We need the rail that runs along the front of a console's shelf, above two drawers. Datum: middle of the outer lower edge; x along, y inward, z up to the shelf's surface at 40.

Neighbours:
- Legs, 1520 apart, 45 deep in y. Each has a mortise at y 8–20, z 10–35, 32 deep. The end rail's tenon enters the same mortise from behind, with its tip cut at 45 degrees on the corner's diagonal.
- Shelf panel, flush on top and 14 thick, behind y 45; its 6 mm core reaches in to y 37 at z 30–36.
- Battens under the shelf at x 0 and ±380: tenons 25 wide, 15 long, z 8–20.
- A stile below at x 0: tenon 20 wide, y 8–20, 20 up.

It carries 150 N, spread along it, and the stile pulls down on it with up to 125 N when a child hangs on an open drawer. Drawer fronts close 2 mm below. Heated rooms; 300 a year.

The middle is the crowded spot: stile, batten and shelf all enter there. In a 45 x 40 pine section the stile's mortise comes up from below near the face, and the batten's comes in 16 deep from behind, with about 8 mm of wood between them. With free ends, 150 N spread out and 125 N at the stile make 76 Nm, or about 9 MPa at that section, which pine takes.

The rail is sawn and routed. Its tenons are 12 x 25 mm and cut at 45 degrees at the tip, 31 mm long on the outer side and 19 on the inner, so they stop just short of the end rail's. A square tip would have to stop at 19 all over.

The shelf's groove is 10 deep and runs straight through to the ends; it passes behind the tenon without touching it. Only the upper front edge is rounded, by 2 mm. The others lie flush against their neighbours or face the drawers.

The model, in FreeCAD:

```python
"""Front shelf rail."""

import FreeCAD as App
import Part
from FreeCAD import Vector

LENGTH = 1600
LEG_X, LEG_Y = 45, 40  # the long rails are LEG_X wide, the end rails LEG_Y
RAIL = 40  # height of every rail
EASE = 2
SPAN_Y = LENGTH - 2 * LEG_Y
BOARD_T = 4
PLY = 6
GROOVE_D = 10
FIT = 0.2  # play in glued joints
GROOVE, PANEL_T = PLY + FIT, PLY + 2 * BOARD_T
GROOVE_AT = PANEL_T / 2
CUTTER, RELIEF = 6, 2  # mortise corners are cleared by a round whose centre lies RELIEF inside
TENON_T, TENON_W, CHEEK, TIP_GAP = 12, 25, 8, 1  # rail tenons, CHEEK behind the outer face
STILE_TENON_W, STILE_TENON_L = 20, 20  # as thick as a rail's tenon
BATTEN_W, BATTEN_H = 25, 18  # under the top and the shelf
STUB_L = 15
TENON_AT = CHEEK + TENON_T / 2
STUB_Z = RAIL - PANEL_T - BATTEN_H  # foot of the stub mortises in a rail
BATTENS = [i * SPAN_Y / 4 for i in (-1, 0, 1)]


def mortise(w, h, depth):
    """Cutter for the mortise for a square tenon of w x h."""
    x, y = (w + FIT) / 2, (h + FIT) / 2
    corners = [
        Part.makeCylinder(CUTTER / 2, depth, Vector(i * (x - RELIEF), j * (y - RELIEF), 0))
        for i in (-1, 1)
        for j in (-1, 1)
    ]
    return Part.makeBox(2 * x, 2 * y, depth, Vector(-x, -y, 0)).fuse(corners)


def tenoned_rail(span, width, post):
    """Rail of the base, grooved for the shelf; the tenons' tips are mitred."""
    rail = Part.makeBox(span, width, RAIL, Vector(-span / 2, 0, 0))
    eased = [
        e for e in rail.Edges if e.BoundBox.YMax < 0.001 and e.BoundBox.ZMin > RAIL - 0.001
    ]
    rail = rail.makeFillet(EASE, eased)
    groove = Part.makeBox(
        span,
        2 * GROOVE_D,
        GROOVE,
        Vector(-span / 2, width - GROOVE_D, RAIL - GROOVE_AT - GROOVE / 2),
    )
    rail = rail.cut(groove)
    tip = span / 2 + post - CHEEK - TIP_GAP
    outline = Part.makePolygon(
        [
            Vector(-tip, CHEEK, GROOVE_D),
            Vector(tip, CHEEK, GROOVE_D),
            Vector(tip - TENON_T, CHEEK + TENON_T, GROOVE_D),
            Vector(-tip + TENON_T, CHEEK + TENON_T, GROOVE_D),
            Vector(-tip, CHEEK, GROOVE_D),
        ]
    )
    tenons = Part.Face(outline).extrude(Vector(0, 0, TENON_W))
    return rail.fuse(tenons)


rail = tenoned_rail(SPAN_Y, LEG_X, LEG_Y)
for x in BATTENS:  # for the battens
    stub = mortise(BATTEN_W, TENON_T, STUB_L + TIP_GAP)
    stub.Placement = App.Placement(
        Vector(x, LEG_X, STUB_Z + TENON_T / 2), App.Rotation(Vector(1, 0, 0), 90)
    )
    rail = rail.cut(stub)

# for the stile
stile = mortise(STILE_TENON_W, TENON_T, STILE_TENON_L + TIP_GAP)
rail = rail.cut(stile.translated(Vector(0, TENON_AT, 0)))

result = rail.removeSplitter()
Part.show(result)
```
